- Needed: a closure for a vacuum gauge's process port, from the last clean until the gauge is fitted. It keeps dirt out of the bore and knocks off the sealing bead.
- The port has a loose steel nut, 27 mm across flats, with a 7/8-14 UNF female thread 9.5 mm deep from its mouth. Further in, the nut narrows to a 20.4 mm bore.
- The polished steel bead stands on a 14.5 mm circle, 14.2 mm behind the mouth, on a head 18.8 mm across. It must not be scratched or pressed hard.
- The nut's mouth is a flat ring from 23.2 to 26.4 mm across.
- It is turned in and out by hand or with a spanner, at room temperature, and leaves before the gauge is heated.
- One per gauge, 3,000 a year.

The bead is what must be kept safe, so the plug is softer than anything it touches. I mould it in LDPE, with its 7/8-14 UNF thread formed in the mould.

A 25.4 mm collar lands on the nut's mouth and stops the plug. The closed end lies 14.2 mm beyond the collar, so it just reaches the bead when the collar seats, and further turning loads the collar and not the bead. This nose is 19.4 mm across: it covers the whole 18.8 mm head and passes the 20.4 mm bore with 0.5 mm a side.

The thread is 9.5 mm long, the full depth of the nut's. A 19 mm hexagon, 5.5 mm high, takes fingers or a spanner.

A solid plug this thick would sink and cool slowly. I core it from the hexagon's side with a hole tapering from 16 to 15.4 mm, which leaves about 2 mm at thread and end and 1.4 mm at the thinnest flat.

The model, in CadQuery:

```python
"""Shipping plug. Origin in the hexagon's outer end, Z pointing into the nut, whose mouth lies at PLUG_HEAD_H."""

from math import cos, radians, tan
import cadquery as cq

THREAD_D = 22.23
THREAD_L = 9.5
BEAD_DEPTH = 14.2
PLUG_AF = 19
PLUG_HEX_H = 5.5
PLUG_D = 25.4
PLUG_HEAD_H = 7.5
PLUG_NOSE = 19.4


def lean(height, angle):
    return height * tan(radians(angle))


def section(*corners):
    """Half section of a round piece, from (diameter, z) corners."""
    return cq.Workplane("XZ").polyline([(d / 2, z) for d, z in corners]).close()


def plug_room():
    # cored out from the head
    room = cq.Workplane(obj=cq.Solid.makeCone(8, 7.7, PLUG_HEAD_H + BEAD_DEPTH - 2))
    return room.edges(">Z").fillet(1)


end, tip = PLUG_HEAD_H + THREAD_L, PLUG_HEAD_H + BEAD_DEPTH

plug = (
    cq.Workplane("XY")
    .polygon(6, (PLUG_AF - 2 * lean(PLUG_HEX_H, 1)) / cos(radians(30)))
    .workplane(offset=PLUG_HEX_H)
    .polygon(6, PLUG_AF / cos(radians(30)))
    .loft()
)
body = section(
    (0, PLUG_HEX_H), (PLUG_D, PLUG_HEX_H), (PLUG_D, PLUG_HEAD_H), (THREAD_D, PLUG_HEAD_H), (THREAD_D, end),
    (PLUG_NOSE, end + 1.4), (PLUG_NOSE, tip), (0, tip),
).revolve(360, (0, 0, 0), (0, 1, 0))

result = plug.union(body).cut(plug_room())
```
